On the driven end of a ball screw, a lock nut clamps a pulley and the bearings' inner rings in one stack. A gap remains in that stack, and this part fills it.

Taking the inner ring's face as zero, the pulley's hub begins at 14 mm. Both sit on an 8 mm journal. The inner ring is 12.5 mm in outer diameter, and the hub, of aluminium, is 18 mm with a bore mouth of 8.8 mm. A fixed plate with an 18 mm hole surrounds the first 3 mm. Everything in the stack turns at up to 1,875 rpm.

Allow for 3 kN of clamping. The place is closed and dry, but nobody will grease or repaint it. Quantity: 6,000 a year.

A plain ring does this, turned from bar and faced to 14 mm so that both ends are square to the bore. Stainless 303 cuts freely and needs no plating, which would add to the length.

The outside is 12 mm. That stays within the 12.5 mm inner ring, so the collar never rubs on the outer one, and it leaves 3 mm all round inside the fixed plate. The bore is 8.1 mm and slips over the journal.

The ring's section is 62 mm², so 3 kN gives 49 MPa. The outer edges have a 0.4 mm chamfer. On the hub, the face between 8.8 and 11.2 mm carries 80 MPa, which the aluminium can bear.

The part in build123d (millimetres):

```python
"""Collar. Carries the lock nut's force from the pulley to the inner rings"""

from build123d import *

LEAD_IN = 0.4
BODY_Y = 10
BODY_L = 580
BODY_END = BODY_Y + BODY_L
HOUSING_L = 30
FLOOR_T = 4
BEARING_W = 7
BEARING_Y = BODY_END + FLOOR_T
BEARING_END = BEARING_Y + 2 * BEARING_W
PLATE_Y = BODY_END + HOUSING_L
PULLEY_Y = PLATE_Y + 2
COLLAR_D, COLLAR_BORE, COLLAR_L = 12, 8.1, PULLEY_Y - BEARING_END
UP = (Align.CENTER, Align.CENTER, Align.MIN)
outer_d = COLLAR_D
bore = COLLAR_BORE
length = COLLAR_L
edge = LEAD_IN

with BuildPart() as ring:
    Cylinder(outer_d / 2, length, align=UP)
    if edge:
        chamfer(ring.edges().filter_by(GeomType.CIRCLE), edge)
    Cylinder(bore / 2, length, align=UP, mode=Mode.SUBTRACT)

result = ring.part
```
